A toy car's tail has a small side window on the right that needs a dark pane, flush outside and fitted from inside. With y rearward and z up from the car's datum, the opening's corners are at (15.4, 39.7), (14, 32), (20, 32.4), (33, 35.2) and (24, 38.4). In that order they are rounded to radii of 0.5, 0.5, 0 (sharp), 0.8 and 20 mm, so that the narrow rear tip ends at y = 30.9. The opening is cut straight across the car through a 1.4 mm ABS wall, whose curved outer surface is supplied as a file. Inside, a moving arm sweeps past with its outer face 20 mm from the car's centre plane; nothing may lie behind the wall above z = 35 ahead of y = 26.5, beyond the opening itself. The pane carries no load except a child's thumb pushing inward, and must not be painted. We need 100,000 a year.

The pane is moulded in black ABS. That gives a dark window without paint, and it can be solvent-cemented to the ABS tail.

Its face follows the supplied surface, so it ends flush. The outline is 0.08 mm smaller than the opening all round, which leaves room to slide in and for cement.

A flange reaches 0.8 mm past the opening and is about 1 mm thick. It lies on the inside of the wall with a 0.04 mm bond line and sets the depth. The flange runs only along the lower edge and the rear part of the upper one, because the arm needs the space elsewhere. As the flange lies inside, a thumb pushing inward loads the cement, which is acceptable on so small a pane.

A groove 0.4 mm wide and 0.25 mm deep marks a window bar in the same moulding.

The model, in build123d:

```python
"""Right quarter light."""

import math
from functools import cache
from build123d import *

PANEL = 1.4
SEAT = 0.04  # bond line under cemented trim
FLANGE, FLANGE_T = 0.8, 1  # behind lenses and glazing
TAIL_NET = (
    ((0, 62.9, 2), (9, 62.9, 2), (19, 62.8, 2), (28.1, 62, 2), (31.4, 55.6, 2), (31.8, 42, 2), (31.7, 20, 2), (31.6, -3, 2)),
    ((0, 62.5, 12), (9, 62.5, 12), (19, 62.4, 12), (27.7, 61.6, 12), (31.1, 55.4, 12), (31.6, 42, 12), (31.4, 20, 12), (31.3, -3, 12)),
    ((0, 62.1, 23), (9, 62.1, 23), (19, 62, 23), (27.3, 61.1, 23), (30.7, 55.2, 23), (31.3, 42, 23), (31, 20, 22), (31, -3, 23)),
    ((0, 61.8, 30), (9, 61.8, 30), (18.5, 61.7, 30), (26.8, 60.7, 30.5), (30.3, 54.6, 32), (31, 42, 32), (30.2, 20, 27), (30.7, -3, 28)),
    ((0, 61.6, 35), (8, 61.6, 35), (17.5, 61.5, 35), (24, 59.8, 35), (26.8, 53.5, 35.8), (26.6, 42, 34.3), (27, 20, 30.3), (27.5, -3, 32)),
    ((0, 61.4, 40), (8, 61.4, 40), (16.5, 61, 39.8), (21, 58.3, 39), (22.6, 51.5, 38.6), (23.5, 42, 35.8), (24.3, 20, 35), (24.3, -3, 36.5)),
    ((0, 57, 40.3), (7, 57, 40.3), (13, 56.3, 40.3), (17.3, 54.5, 40.3), (20, 49.3, 40.5), (21, 40, 41), (21.6, 20, 43), (21.6, -3, 44)),
    ((0, 50, 41.4), (5, 50, 41.4), (9, 49, 41.6), (11, 47, 41.9), (12.5, 43, 42.4), (13, 36, 43.4), (13, 20, 45), (13, -3, 46.4)),
    ((0, 43, 42.6), (1.5, 43, 42.6), (3, 42, 42.7), (4, 40, 42.9), (4.7, 36, 43.3), (5, 30, 43.9), (5, 18, 45.1), (5, -3, 47.2)),
)
QUARTER = [(15.4, 39.7, 0.5), (14, 32, 0.5), (20, 32.4), (33, 35.2, 0.8), (24, 38.4, 20)]
QUARTER_X, QUARTER_FLANGE = 20.9, [(15.6, 28), (31, 28), (31, 42), (26.5, 42), (26.5, 35), (15.6, 35)]  # the flange keeps clear of the moving arm
QUARTER_BAR = [(20.3, 31), (20.7, 31), (23.2, 40), (22.8, 40)]


def spot(axis, u, v, along):
    return Vector({"x": (along, u, v), "y": (u, along, v), "z": (u, v, along)}[axis])


def outline(axis, points, along, grow=0.0):
    """A closed sketch with rounded corners, square to the axis and grown all round."""
    flat = [Vector(*p[:2]) for p in points]
    sense = math.copysign(1, sum(a.cross(b).Z for a, b in zip(flat, flat[1:] + flat[:1])))
    corners = []
    for k, p in enumerate(points):
        before, after = flat[k] - flat[k - 1], flat[(k + 1) % len(flat)] - flat[k]
        a, b = before.normalized(), after.normalized()
        turn = math.atan2(a.cross(b).Z, a.dot(b))
        tip = flat[k] + (a + b).cross(Vector(0, 0, sense)) * (grow / (1 + a.dot(b)))
        if len(p) < 3 or not p[2]:
            corners.append([tip])
            continue
        lean = math.tan(abs(turn) / 2)
        r = max(min(p[2], 0.48 * min(before.length, after.length) / lean) + grow * math.copysign(1, turn * sense), 0.15)
        corners.append([tip - a * r * lean, tip + (b - a).normalized() * r * (1 / math.cos(turn / 2) - 1), tip + b * r * lean])
    corners = [[spot(axis, p.X, p.Y, along) for p in corner] for corner in corners]
    edges = []
    for corner, following in zip(corners, corners[1:] + corners[:1]):
        edges += [Edge.make_three_point_arc(*corner)] if len(corner) > 1 else []
        edges.append(Edge.make_line(corner[-1], following[0]))
    return Wire(edges)


def pad(axis, points, start, end, draft=0.0, grow=0.0):
    """An outline extruded along the axis; it leans in from start to end by the draft."""
    foot = outline(axis, points, start, grow)
    if not draft:
        return Solid.extrude(Face(foot), spot(axis, 0, 0, end - start))
    return Solid.make_loft([foot, outline(axis, points, end, grow - abs(end - start) * math.tan(math.radians(draft)))], ruled=True)


def join(*shapes):
    add(list(shapes))


def cut(*shapes):
    add(list(shapes), mode=Mode.SUBTRACT)


def knots(count):
    return [0] * 3 + [k / (count - 3) for k in range(count - 2)] + [1] * 3


def weights(count, t):
    """What each of count control points gives to a cubic spline at t."""
    k, t = knots(count), min(max(t, 0), 1 - 1e-12)
    w = [float(a <= t < b) for a, b in zip(k, k[1:])]
    for d in (1, 2, 3):
        w = [(w[i] and w[i] * (t - k[i]) / (k[i + d] - k[i])) + (w[i + 1] and w[i + 1] * (k[i + d + 1] - t) / (k[i + d + 1] - k[i + 1])) for i in range(len(w) - 1)]
    return w


def blend(points, t):
    w = weights(len(points), t)
    return tuple(sum(share * p[i] for share, p in zip(w, points)) for i in range(3))


@cache
def mesh_of(net):
    """The whole net of a skin, and the way in which each of its points moves outward."""
    rows = [[(-x, y, z) for x, y, z in row[:0:-1]] + list(row) for row in net]
    us, vs = ([sum(knots(n)[i + 1 : i + 4]) / 3 for i in range(n)] for n in (len(rows[0]), len(rows)))

    def on(grid, u, v):
        return Vector(blend([blend(row, u) for row in grid], v))

    normals = [[(on(rows, u + 0.01, v) - on(rows, u - 0.01, v)).cross(on(rows, u, v + 0.01) - on(rows, u, v - 0.01)).normalized() for u in us] for v in vs]
    sense = math.copysign(1, normals[-1][len(us) // 2].Z)
    grid = [[tuple(n) for n in row] for row in normals]
    ways = [[(2 * n - on(grid, u, v)) * sense for n, u in zip(row, us)] for row, v in zip(normals, vs)]
    for end in (0, -1):
        level = [i for i in (1, 2) if len({p[i] for p in rows[end]}) == 1]
        ways[end] = [Vector(*(0 if i in level else c for i, c in enumerate(way))) if level else Vector(0, 0, 1) for way in ways[end]]
    return rows, ways


@cache
def skin(net, out=0.0):
    """The solid under a sculpted skin, which is laid over its sections; out moves the skin outward."""
    rows, ways = mesh_of(net)
    grid = [[tuple(Vector(p) + way * out) for p, way in zip(*row)] for row in zip(rows, ways)]
    across = [[blend(row, k / 48) for k in range(49)] for row in grid]
    points = [[blend(column, k / 24) for column in zip(*across)] for k in range(25)]
    face = Face.make_surface_from_array_of_points(points, tol=0.02, min_deg=3, max_deg=3)
    sides, ends = ([min(face.edges(), key=lambda edge: edge.distance_to(p)) for p in marks] for marks in ((points[12][0], points[12][-1]), (points[0][24], points[-1][24])))
    caps = [Face(Wire([edge, Edge.make_line(edge @ 1, edge @ 0)])) for edge in ends]
    sides = [edge if (edge @ 0 - Vector(points[0][k])).length < 0.1 else edge.reversed() for edge, k in zip(sides, (0, -1))]
    return Solid(Shell([face, *caps, Face.make_surface_from_curves(*sides)]))


@cache
def make_left_quarter_light():
    """Goes in from inside, until its flange lies on the tail."""
    with BuildPart() as light:
        join(skin(TAIL_NET) & pad("x", QUARTER, QUARTER_X + SEAT, 35, grow=-2 * SEAT))
        join(skin(TAIL_NET, -PANEL - SEAT) & pad("x", QUARTER, QUARTER_X + SEAT, 35, grow=FLANGE) & pad("x", QUARTER_FLANGE, 18, 36))
        cut(skin(TAIL_NET, -PANEL - FLANGE_T), pad("x", QUARTER_BAR, 18, 35) - skin(TAIL_NET, -0.25))
    return light.part


shape = make_left_quarter_light()

with BuildPart() as part:
    add(shape)
    mirror(about=Plane.YZ, mode=Mode.REPLACE)

result = part.part
```
